The toothed inner part of a small servo motor's stator core is built up from these sheets: 78 to a 39 mm stack, 31,200 a year.

Sizes are from the shaft axis.
- Inside turns a rotor 31.7 mm across. A bearing 32 mm across must also pass through the bore at assembly.
- Twelve wound bobbins slide on from outside. Their holes are 4.0 mm wide, and their inner faces lie at 17 mm.
- The outer yoke has twelve notches, 30° apart, 3.9 mm wide, with floors at 24.95 mm.
- Each tooth carries about 0.206 mWb, alternating at 250 Hz.
- The teeth must keep their places while the coils are fitted.

Over thirty thousand sheets a year pay for a stamping tool, so this is 0.5 mm electrical steel, bonded into a stack by its own varnish.

The bore is 32.4 mm. That leaves a 0.35 mm air gap round the rotor and lets the 32 mm bearing through.

The slots open outward, so finished bobbins can slide on. At the bore, thin bridges join the teeth, and the star stays in one piece. A bridge is 0.5 mm at its narrowest, as wide as the sheet is thick. It leaks some flux between neighbouring teeth, so it shouldn't be wider.

The teeth are 3.8 mm wide: 0.2 less than the bobbin's hole and 0.1 less than the yoke's notch, which leaves a glue line on each flank. With 0.97 stacking they carry 0.206 mWb / (3.8 × 39 × 0.97 mm²), about 1.43 T. The shoes widen to 6.4 mm and end at 16.9, just inside the bobbins. The outline's corners have 0.25 mm radii for the punch.

The part in CadQuery (millimetres):

```python
"""Star lamination."""

import math
import cadquery as cq

SLOTS = 12
SHEET = 0.5
AIR_BORE = 32.4
TOOTH_W = 3.8
TOOTH_ROOT = 16.9
TOOTH_TIP = 24.9
SHOE_W, BRIDGE = 6.4, 0.5  # thin bridges between the teeth's shoes close the slots
PUNCH_R = 0.25
TOOTH_ANGLES = [(k + 0.5) * 360 / SLOTS for k in range(SLOTS)]  # from +Y, counterclockwise


def turned(point, angle):
    """A point of the cross section, turned about the shaft."""
    c, s = math.cos(math.radians(angle)), math.sin(math.radians(angle))
    return point[0] * c - point[1] * s, point[0] * s + point[1] * c


def star_outline():
    half_pitch = math.pi / SLOTS
    foot = (AIR_BORE / 2 + BRIDGE - SHOE_W / 2 * math.sin(half_pitch)) / math.cos(half_pitch)
    side = [(SHOE_W / 2, foot), (SHOE_W / 2, TOOTH_ROOT), (TOOTH_W / 2, TOOTH_ROOT), (TOOTH_W / 2, TOOTH_TIP)]
    return [turned(p, angle) for angle in TOOTH_ANGLES for p in side + [(-x, y) for x, y in reversed(side)]]


points = star_outline()
outline = (
    cq.Sketch()
    .polygon(points + points[:1])
    .vertices()
    .fillet(PUNCH_R)
    .reset()
    .circle(AIR_BORE / 2, mode="s")
)

result = cq.Workplane("XY").placeSketch(outline).extrude(SHEET)
```
